A level sensor bracket has to stand on a sloping, curved roof; this piece fills the gap. Datum: floor under the wheel axle, x forward, z up.

Below: the roof, 2 thick, outer radius 37 about (49.8, 123.6), running on from (81.2, 143.2) as a straight slope of 58°. Two 2.4 mm holes at y ±11 point outward from that centre, 46° above level. An 11 × 6 slot at y 0 sits 52° above level.

Above: the bracket's flat underside at z 157, from x 67.5, 31.6 wide, with two M3 screws at x 78.5, y ±6, reaching 5 down.

A 2 mm lead comes from the front at z 150 and must reach the slot unseen. Stay behind x 86.

The sensor's axis is at z 175, and takes a 30 N knock toward the rear. White, indoors, 20 a year.

One face is level, the other follows a curve, and a duct runs between them. Printing in PA12 powder gives all three at once with no tooling, and the nylon is white as it comes.

The underside copies the roof, so the knock presses the saddle onto it. The block is 28 wide and runs from x 67.5 to 84. It is 17.5 deep at the front and thins to about 1 at the rear, where the roof backs it.

Two tapping screws from inside the roof hold it, in 1.7 mm pilots, 6 deep. The knock turns it about its rear edge by 30 × 19 = 570 N·mm. The screws pull 10 mm from that edge, so each sees about 29 N.

The bracket's screws are undone in service, so they get threaded inserts in 4 mm holes, 6 deep. A 5 mm duct at z 150 leads the cable straight back into the roof's slot.

The model, in CadQuery:

```python
"""Sensor saddle. Drawn where it stands; its underside is the roof's curve."""

import math
import cadquery as cq

SIDES = (1, -1)  # left, right
INSERT_D = 4
TAPPER_PILOT = 1.7
TAPPER_DEPTH = 6
ROOF_T = 2
SIDE_END = 84
ROOF_START, ROOF_PITCH = (-62, 163.5), 7
ROOF_LEGS = [(3, 450, 9), (2, 140, 20), (2, 35, 36), (6.5, 0, 0)]
FRONT_TOP = 136.5
HORN_Z = 105
SENSOR_Z = 175
SENSOR_SEAM_X = 81
SENSOR_W = 30
SENSOR_HALF = 10.5
SENSOR_BACK_X = SENSOR_SEAM_X - SENSOR_HALF
BRACKET_T = 3
SHELF_Z = SENSOR_Z - SENSOR_W / 2 - BRACKET_T
SADDLE_W, SADDLE_SCREW_X, SADDLE_SCREW_Y = 28, 78.5, 6
DUCT_Z = 150
DUCT_D = 5
ROOF_SCREW_TURN = 22
ROOF_SCREW_Y = 11


def polar(r, degrees, centre=(0, 0)):
    return (centre[0] + r * math.cos(math.radians(degrees)), centre[1] + r * math.sin(math.radians(degrees)))


def course(start, heading, legs, rise=0):
    """The flats (two points) and arcs (three points) of a bent panel, so far above its underside."""
    here, runs = polar(rise, heading + 90, start), []
    for flat, radius, turn in legs:
        if flat:
            runs.append((here, here := polar(flat, heading, here)))
        if turn:
            way = math.copysign(90, turn)
            r = radius + (rise if turn > 0 else -rise)
            centre = polar(r, heading - way, here)
            runs.append((here, polar(r, heading + way - turn / 2, centre), here := polar(r, heading + way - turn, centre)))
            heading -= turn
    return runs


def on_roof(turn):
    """The plane that touches the roof's underside so far into its last bend; x runs down the slope, z points out."""
    legs = ROOF_LEGS[:2] + [(*ROOF_LEGS[2][:2], turn)]
    x, z = course(ROOF_START, ROOF_PITCH, legs)[-1][-1]
    dx, dz = polar(1, ROOF_PITCH - sum(leg[2] for leg in legs))
    return cq.Plane(origin=(x, 0, z), xDir=(dx, 0, dz), normal=(-dz, 0, dx))


back, roof = SENSOR_BACK_X - BRACKET_T, course(ROOF_START, ROOF_PITCH, ROOF_LEGS, ROOF_T)

under_roof = cq.Workplane("XZ").moveTo(*roof[0][0])
for run in roof:
    if len(run) == 2:
        under_roof = under_roof.lineTo(*run[1])
    else:
        under_roof = under_roof.threePointArc(*run[1:])
under_roof = (
    under_roof.lineTo(roof[-1][-1][0], HORN_Z)
    .lineTo(ROOF_START[0], HORN_Z)
    .close()
    .extrude(SADDLE_W, both=True)
)

roof_screws = (
    cq.Workplane(on_roof(ROOF_SCREW_TURN))
    .pushPoints([(0, s * ROOF_SCREW_Y) for s in SIDES])
    .circle(TAPPER_PILOT / 2)
    .extrude(ROOF_T + TAPPER_DEPTH)
)
inserts = (
    cq.Workplane("XY", origin=(0, 0, SHELF_Z))
    .pushPoints([(SADDLE_SCREW_X, s * SADDLE_SCREW_Y) for s in SIDES])
    .circle(INSERT_D / 2)
    .extrude(-6)
)
duct = (
    cq.Workplane("YZ", origin=(SIDE_END, 0, DUCT_Z))
    .circle(DUCT_D / 2)
    .extrude(back - SIDE_END)
)

result = (
    cq.Workplane("XZ")
    .moveTo((back + SIDE_END) / 2, (SHELF_Z + FRONT_TOP + 3) / 2)
    .rect(SIDE_END - back, SHELF_Z - FRONT_TOP - 3)
    .extrude(SADDLE_W / 2, both=True)
    .cut(under_roof)
    .cut(roof_screws)
    .cut(inserts)
    .cut(duct)
)
```
